A worm gear motor of 408 g has to hang on the inner wall of a track frame and come off again from that side, with the track still on. Design the piece between them, 600 a year.

Origin at the output shaft, x along the gearbox. Its face is 58 × 40 mm, from x = −40 to 18, with M4 threads 6 mm deep at (−35, ±15) and (13, ±15), and a bush round the shaft, 13 in diameter and 1 high. The face must stand no more than 2 mm off the wall, or the shaft loses its hold in the coupling.

The wall is 3 mm thick. It has M3 threads at (24, 0) and (0, ±24), which take the standoffs of a lid, and 8 mm openings opposite the gearbox's four threads. A guard of 28.5 mm inner radius surrounds the shaft's end of the gearbox.

The motor reacts with up to 3 N m. The space is sheltered but damp.

The gearbox's threads face the wall, so no screw can reach them once the motor is in place. The plate solves that: it is screwed to the gearbox on the bench and stays on it. Three ears reach out past the gearbox to the wall's M3 threads, where the lid's standoffs clamp them from inboard.

The ears are 8 mm wide and end 28 mm from the shaft, half a millimetre inside the guard. At 3 N m each of the three points takes 3 / (3 × 0.024) = 42 N, which is 9 MPa on a 3 mm stud in 1.5 mm sheet.

The 1.5 mm thickness keeps the gearbox within its 2 mm limit. The M4 heads sink into the wall's openings, so they cost no room. A 13.2 mm hole fits round the bush.

It is flat 5052 aluminium, laser-cut and tumbled. It needs no coating against damp, so its faces stay flat for clamping.

The part in build123d (millimetres):

```python
"""Motor plate. It stays on the gearbox. The lid's standoffs clamp its ears to the wall, so the motor comes off inboard with the track on."""

import math
from build123d import *

THIN = 1.5
CLEAR = {2: 2.4, 2.5: 2.9, 3: 3.4, 4: 4.5, 6: 7}  # clearance holes, by thread
GEARBOX_L = 58
GEARBOX_W = 40
GEARBOX_END = 18
GEARBOX_HOLES = [(x, y) for x in (-35, 13) for y in (-15, 15)]
GEARBOX_BUSH_D = 13
EAR_R = 4
BUSH_PLAY = 0.2
STANDOFF_R = 24
STANDOFF_ANGLES = (-90, 0, 90)


def sin(degrees):
    return math.sin(math.radians(degrees))


def cos(degrees):
    return math.cos(math.radians(degrees))


def polar(radius, degrees):
    return radius * cos(degrees), radius * sin(degrees)


STANDOFFS = [polar(STANDOFF_R, a) for a in STANDOFF_ANGLES]


def gearbox_outline():
    with BuildSketch() as face:
        with Locations((GEARBOX_END - GEARBOX_L / 2, 0)):
            RectangleRounded(GEARBOX_L, GEARBOX_W, 3)
    return face.sketch


with BuildPart() as plate:
    with BuildSketch():
        add(gearbox_outline())
        for angle in STANDOFF_ANGLES:
            with Locations(polar(STANDOFF_R / 2, angle)):
                SlotCenterToCenter(STANDOFF_R, 2 * EAR_R, rotation=angle)
        Circle((GEARBOX_BUSH_D + BUSH_PLAY) / 2, mode=Mode.SUBTRACT)
        for places, d in ((GEARBOX_HOLES, 4), (STANDOFFS, 3)):
            with Locations(*places):
                Circle(CLEAR[d] / 2, mode=Mode.SUBTRACT)
    extrude(amount=THIN)

result = plate.part
```
